- Front overlay of a benchtop pump's controls. The user presses four keys through it, and it is wiped with water and ethanol, which must not get in at the keys.
- It lies in a recess 43.4 x 133.4 mm, 0.3 mm deep, with R3.2 corners. Datum: the recess's centre, y up.
- Four switches at x ±8.6, y 6.5 and -15. Their buttons end 0.3 mm above the recess floor and travel 0.25 mm. Round each, the case is open over 14.9 x 16.5 mm.
- Rotary encoder at y 47.5: 7 mm bush, nut 10 mm across flats, 17 mm knob. The dial needs twelve marks.
- Mains rocker at y -42, pushed in from the front: 12.7 mm high, 20.3 mm wide over its snaps, under a 21 x 15 mm flange.
- Yearly need: 2,000.

One polycarbonate foil covers all four switches without a cut, so there is no gap round a key for liquid to enter. It is hot-embossed, then routed to 43 x 133 mm. At 0.3 mm thick it lies flush in its recess.

The buttons end 0.3 mm above the recess floor. A flat foil would hold them down by more than their 0.25 mm travel. The keys are therefore raised by 0.4 mm, which leaves 0.1 mm over each button. A full press takes 0.35 mm, still less than the rise. Each key measures 13.5 x 14.5 mm, so a flat margin of 0.7 to 1 mm remains inside the case opening and can flex. The 45° sides leave no steep edge to trap dirt.

The rocker's cut-out is 20.4 x 13.2 mm: its snaps pass, and its flange still hides the edge. The encoder's hole is 7.2 mm, under the nut. Twelve ticks, 0.2 mm high, start 3.4 mm outside the knob.

The part in CadQuery (millimetres):

```python
"""Keypad foil. One unbroken overlay, which wipes clean."""

import cadquery as cq

FOIL_T = 0.3
FOIL_R = 3
KEYPAD_FOIL = (43, 133)
FOIL_HOLE = 7.2
FOIL_CUT = (20.4, 13.2, 1)
KNOB_AT = (0, 47.5)
ROCKER_AT = (0, -42)
KEY = (13.5, 14.5)
KEYS = [(x, y) for y in (6.5, -15) for x in (-8.6, 8.6)]
KEY_R = 2
KEY_RISE = 0.4
TICKS, TICK_R, TICK, TICK_RISE = 12, 13, (2.2, 0.7), 0.2


def embossing():
    """The keys, and the dial's ticks."""
    outlines = cq.Sketch().push(KEYS).rect(*KEY).reset().vertices().fillet(KEY_R)
    keys = cq.Workplane("XY").placeSketch(outlines).extrude(KEY_RISE, taper=45)
    ticks = (
        cq.Workplane("XY")
        .center(*KNOB_AT)
        .polarArray(TICK_R, 0, 360, TICKS)
        .rect(*TICK)
        .extrude(TICK_RISE, taper=45)
    )
    return keys.union(ticks)


rocker_cut = (
    cq.Workplane("XY")
    .center(*ROCKER_AT)
    .rect(*FOIL_CUT[:2])
    .extrude(FOIL_T)
    .edges("|Z")
    .fillet(FOIL_CUT[2])
)

foil = (
    cq.Workplane("XY")
    .rect(*KEYPAD_FOIL)
    .extrude(FOIL_T)
    .edges("|Z")
    .fillet(FOIL_R)
    .faces(">Z")
    .workplane(origin=(*KNOB_AT, FOIL_T))
    .hole(FOIL_HOLE)
    .cut(rocker_cut)
    .union(embossing().translate((0, 0, FOIL_T)))
    .cut(embossing())
)

result = foil
```
